Two figures of a foosball table ride on this rod, which a player slides 172 mm each way and turns freely. Positions are from the table's middle. The figures, moulded on the rod, are 35 mm wide and centred at 116.5 mm each side. The walls' inner faces are at 351 mm, and the bearings, 16.4 mm wide at their narrowest, end at 385 mm. A hard slam can squeeze the buffer springs by up to a further 20 mm. One end takes a handle 100 mm long with a bore 92 mm deep and 15.6 mm wide; the other takes a plug for a 10 mm bore, with a 4 mm head. With the split bearings off, the row must slide far enough for its free end to leave the wall and be lifted out; the springs, 23 mm wide, then pass into the walls' 38 mm holes. A player may lean on the handle's end with 200 N. Yearly need: 4,000.

Bending under the handle load settles the material. Pulled right out, the handle's end is 873 mm from the middle, 522 mm beyond the wall's inner face: 200 x 522 / 341 = 306 MPa in a 16 x 3 mm tube. At the outer figure's dimples it is about 361 MPa. Mild steel would yield, so it is cold-drawn C45, chromed to slide well.

The free end is caught between two needs. Pulled out, the tube must still reach through its far bearing: it ends at 560 mm, and 560 - 172 = 388, just past 385. A slam draws it in to 368 mm for a moment, 17 mm short of the bearing's end, but still 17 mm past the narrowest place, at the wall's inner face, so the bearing keeps hold of it. For removal, the plugged end at 564 mm needs 213 mm of slide to leave the wall, and the outer figure allows 217. At the handle end the tube runs to 693 mm, which keeps the handle 44 mm off the bearing when pushed in, and about 24 after a slam. The tube is 1,253 mm long.

Drilled dimples, 6 mm across, three on the front and three on the back at each figure, key the plastic against twist and slide. They leave 0.7 mm of wall at their points. Both ends are chamfered 0.5 mm.

The model, in FreeCAD:

```python
"""Defence rod."""

import FreeCAD as App
import Part
from FreeCAD import Vector

DRILL_POINT = 0.3
ROD_D = 16
ROD_WALL, ROD_CHAMFER = 3, 0.5
KEY_D, KEY_DEPTH, KEYS, STOP_KEYS = 6, 0.5, (-9, 0, 9), (-11, 11)  # dimples on both sides key each moulding to the tube
ROWS = {"keeper": (-3.5, 1, 0, 485, 517), "defence": (-2.5, 2, 233, 564, 601),
        "midfield": (-0.5, 5, 116, 452, 476), "attack": (1.5, 3, 189, 495, 521)}
STOP_X = 217
HANDLE_DEPTH = 92
PLUG_HEAD = 4


def figure_x(row):
    _, count, spacing, _, _ = ROWS[row]
    return [(i - (count - 1) / 2) * spacing for i in range(count)]


def key_x(row):
    stops = [x + key for x in (-STOP_X, STOP_X) for key in STOP_KEYS]
    return [x + key for x in figure_x(row) for key in KEYS] + stops * (row == "keeper")


def drilled(d, depth):
    """What a twist drill takes out, from z = 0 down, with its point."""
    point = DRILL_POINT * d
    # the shank runs on above z = 0 to cut clear of the surface
    shank = Part.makeCylinder(d / 2, 2 * depth, Vector(0, 0, -depth))
    tip = Part.makeCone(0, d / 2, point, Vector(0, 0, -depth - point))
    # a quarter turn keeps the seam off the walls left in a round bar along x
    return shank.fuse(tip).rotated(Vector(0, 0, 0), Vector(0, 0, 1), 90)


def keyed_bar(start, end, keys):
    """The outside of a rod along x, with a dimple front and back at each key."""
    dimple = drilled(KEY_D, KEY_DEPTH).translated(Vector(0, 0, ROD_D / 2))
    bar = Part.makeCylinder(ROD_D / 2, end - start, Vector(start, 0, 0), Vector(1, 0, 0))
    for x in keys:
        for angle in (90, -90):
            bar = bar.cut(dimple.rotated(Vector(0, 0, 0), Vector(1, 0, 0), angle).translated(Vector(x, 0, 0)))
    return bar


def rod_ends(row):
    return PLUG_HEAD - ROWS[row][3], ROWS[row][4] + HANDLE_DEPTH


row = "defence"

start, end = rod_ends(row)
bar = keyed_bar(start, end, key_x(row))
rims = [e for e in bar.Edges if min(abs(e.CenterOfMass.x - x) for x in (start, end)) < 1e-4]
bore = Part.makeCylinder(ROD_D / 2 - ROD_WALL, end - start + 2, Vector(start - 1, 0, 0), Vector(1, 0, 0))
tube = bar.makeChamfer(ROD_CHAMFER, rims).cut(bore)

result = tube
Part.show(result)
```
